Two of these, one beside each end wall of the heat sink, hang an inverter of up to 20 kg on its wall bracket outdoors, so each carries 20 × 9.81 / 2 = 98 N; 200,000 are needed a year. Measured from the end wall's outer face and the sink's base, the bracket's hook lip is centred 11.5 mm out and stands upright 4 mm short of the plane of the fin tips, which is 50 mm from the base, and two M4 threads 10 mm deep lie 16 mm out, 72 mm apart in height. An M5 screw locks the part to the bracket from the side, 32 mm from the base and midway between the threads, and there is room for 56 mm outward and for the sink's 226 mm of height.

Each hanger must hook on, lock, and carry 98 N up to 46 mm behind its foot. At 200,000 a year I die-cast it in A380.

It is a cup 108 mm long, 22 mm wide and 50 mm high, open toward the fins. The hooks run straight across it, in the direction the die opens, and so does the 5.5 mm hole for the locking screw. The die therefore needs no slides.

Both ends have a hook, and screws and locking hole lie symmetrically. Turned end for end, the same casting serves the other side.

The end walls are 3 mm thick. A 4 mm lip reaches 5.5 mm past each of them, so that the inverter can't tip off the bracket, and its bevel guides the bracket in.

The load acts at most 46 mm from the base. It tries to lever the foot off about its upper edge, 90 mm from the farther screw: 98 × 46 / 90 = 50 N, little for an M4. The foot is faced to sit flat, then drilled and spot-faced.

CAD program (CadQuery, mm):

```python
"""Hanger. Its origin lies on the sink's base, 11.5 mm out from the end wall's outer face and midway between the screws; x runs outward, z toward the wall."""

from math import radians, tan
import cadquery as cq

DRAFT = 0.5
CLEAR = {2.2: 2.6, 2.9: 3.3, 3: 3.4, 4: 4.5, 5: 5.5}
FIN_H = 50
HANGER_W = 22
HANGER_L = 108
HANGER_WALL, HANGER_FLOOR, HOOK_L, HOOK_T, HOOK_LEAD = 2.5, 3, 8.5, 4, 3.5
HANGER_RIBS, HANGER_RIB_PITCH, HANGER_RIB, HANGER_DRAFT = 9, 10.3, (2.8, 1.3), 2.2
HANGER_SCREWS, SPOT_FACE_D = [(4.5, -36), (4.5, 36)], 7.5
LOCK_HOLE_D, LOCK_HOLE_Z = 5.5, 32  # for the M5 screw that locks a hanger to the wall bracket


def lean(height, angle=DRAFT):
    """How far a drafted wall leans over its height."""
    return height * tan(radians(angle))


HANGER_MOUTH = cq.Plane.named("YZ", (-HANGER_W / 2, 0, 0))


def hanger_room():
    wall, lip, top = HANGER_L / 2 - HANGER_FLOOR, HANGER_L / 2 - HOOK_L, FIN_H
    depth = HANGER_W - HANGER_WALL
    side = [(wall, HANGER_FLOOR), (wall, top - HOOK_T), (lip, top - HOOK_T), (lip, top - HOOK_T / 2), (lip + 2 * HOOK_LEAD, top + HOOK_T / 2)]
    profile = [*side, *[(-y, z) for y, z in reversed(side)]]
    outline = cq.Wire.makePolygon([cq.Vector(-HANGER_W / 2, y, z) for y, z in profile], close=True)
    corners = [v for v in outline.Vertices() if abs(v.Y) > wall - 0.1 and v.Z < top]
    outline = outline.fillet2D(1.5, corners)
    # The room narrows toward its end, with sharp corners at the hooks
    end = outline.offset2D(-lean(depth, HANGER_DRAFT), "intersection")[0].translate(cq.Vector(depth, 0, 0))
    return (
        cq.Workplane(obj=cq.Solid.makeLoft([outline, end]))
        .edges(">X")
        .filter(lambda e: e.Center().z < top - HOOK_T - 1)
        .fillet(0.6)
    )


def hanger_ribs():
    width, height = HANGER_RIB
    low, inset = HANGER_FLOOR - 0.1, height / tan(radians(50))
    profile = [(-width / 2, low), (width / 2, low), (width / 2 - inset, low + height), (inset - width / 2, low + height)]
    outline = cq.Wire.makePolygon([cq.Vector(-HANGER_W / 2, y, z) for y, z in profile], close=True)
    length = HANGER_W - HANGER_WALL + 0.5
    rib = cq.Solid.extrudeLinear(
        cq.Face.makeFromWires(outline), cq.Vector(length, 0, lean(length, HANGER_DRAFT))
    )
    return cq.Workplane("XY").rarray(1, HANGER_RIB_PITCH, 1, HANGER_RIBS).eachpoint(rib)


def hanger_casting():
    """A cup open toward the fins. Either end hooks over the wall bracket, so one casting serves both sides."""
    # The sides and the top are drafted, the underside is flat
    upper_half = cq.Workplane("XY").box(2 * HANGER_W, 2 * HANGER_L, 2 * FIN_H, centered=(True, True, False))
    hanger = (
        cq.Workplane(HANGER_MOUTH)
        .rect(HANGER_L, 2 * FIN_H)
        .extrude(HANGER_W, taper=1)
        .intersect(upper_half)
        .cut(hanger_room())
    )
    # Ribs across the floor
    hanger = hanger.union(hanger_ribs())
    lock_hole = (
        cq.Workplane("YZ", origin=(HANGER_W / 2 - HANGER_WALL, 0, LOCK_HOLE_Z))
        .circle(LOCK_HOLE_D / 2)
        .extrude(HANGER_WALL, taper=-2 * HANGER_DRAFT)
    )
    return hanger.cut(lock_hole)


screw_holes = cq.Workplane("XY").pushPoints(HANGER_SCREWS).circle(CLEAR[4] / 2).extrude(HANGER_FLOOR)
spot_faces = (
    cq.Workplane("XY", origin=(0, 0, HANGER_FLOOR))
    .pushPoints(HANGER_SCREWS)
    .circle(SPOT_FACE_D / 2)
    .extrude(HANGER_FLOOR)
)

result = hanger_casting().cut(screw_holes).cut(spot_faces)
```
